A knee's bending angle is read by a magnet that slides along the shin. Design the slide that carries it. Coordinates start on the knee axis at the frame's mid-plane: x forward, y to the side, z up.

- An acetal cam disc of 15.5 mm radius turns with the thigh and presses the slide down. Its centre is 4.5 mm from the axis, up and back at 45 degrees with the knee straight, and swings backward and down through 130 degrees. Its rim covers y = 17 to 20.9 mm.
- The slide runs along z, centred on x = -2.4, y = 21.2 mm.
- Magnet: 8 mm long, 2 mm wide, 3 mm deep, read from behind, centred at z = -39 mm with the knee straight.
- A return spring, 4 mm outside with 0.35 mm wire, pushes up from z = -66 mm, is 18 mm long with the knee straight and gives under 3 N.
- Grease-free for millions of steps. 6,000 a year.

Millions of dry strokes under a light spring suit acetal, which slides well without grease, but not against itself. The cam is acetal too, and its rim rubs some 30 mm over the slide's top in each step, or 30 km in a million. Plain acetal would squeak and wear there, and the wear would falsify the angle. Before it is made, the slide's material must therefore change to acetal filled with 20% PTFE, which runs dry on plain acetal. It is moulded as one bar, 5.6 × 4 mm and 35.7 mm long.

With the knee straight the cam's lowest point is 12.3 mm below the axis, so the bar's top is there. At 130 degrees the cam has pushed it down 7.7 mm. Meanwhile the contact wanders between x = -4.5 and -0.4 mm. The bar is 5.6 mm deep so that its flat top, inside 0.6 mm corners, spans that whole path.

Its inner face is at y = 19.2 mm, which gives 1.7 mm of overlap with the cam's rim.

The magnet is pressed into a pocket 0.1 mm undersize in the rear face. Below, a 3 mm pilot enters the spring, whose inside is 3.3 mm. It is 8 mm long, and the spring is still over 10 mm long at full travel, so the pilot never reaches the spring's seat.

The part in CadQuery (millimetres):

```python
"""Angle slider."""

import math
import cadquery as cq

DRAFT = 1
DOWN = (0, 0, -1)
AHEAD = (1, 0, 0)
CAM_R = 15.5
CAM_THROW = 4.5
CAM_ANGLE = 135
SLIDER_X = -2.4
SLIDER_Y = 21.2
SLIDER = (5.6, 4)
SLIDER_FOOT = -48
SLIDER_TRAVEL = 8
ANGLE_SENSOR_Z = -39
SLIDER_MAGNET = (2, 8, 3)

SLIDER_TOP = CAM_THROW * math.sin(math.radians(CAM_ANGLE)) - CAM_R
SLIDER_BACK = SLIDER_X - SLIDER[0] / 2

slider = (
    cq.Workplane("XY", origin=(SLIDER_X, SLIDER_Y, SLIDER_FOOT))
    .rect(*SLIDER)
    .extrude(SLIDER_TOP - SLIDER_FOOT)
    .edges("|Z")
    .fillet(0.6)
)

# spring pilot
pilot = (
    cq.Workplane(cq.Plane((SLIDER_X, SLIDER_Y, SLIDER_FOOT), AHEAD, DOWN))
    .circle(3 / 2)
    .extrude(SLIDER_TRAVEL, taper=DRAFT)
)

magnet_seat = (
    cq.Workplane("YZ", origin=(SLIDER_BACK, SLIDER_Y, ANGLE_SENSOR_Z))
    .rect(SLIDER_MAGNET[0] - 0.1, SLIDER_MAGNET[1] - 0.1)
    .extrude(SLIDER_MAGNET[2])
    .edges("|X")
    .fillet(0.15)
)

result = slider.union(pilot).cut(magnet_seat)
```
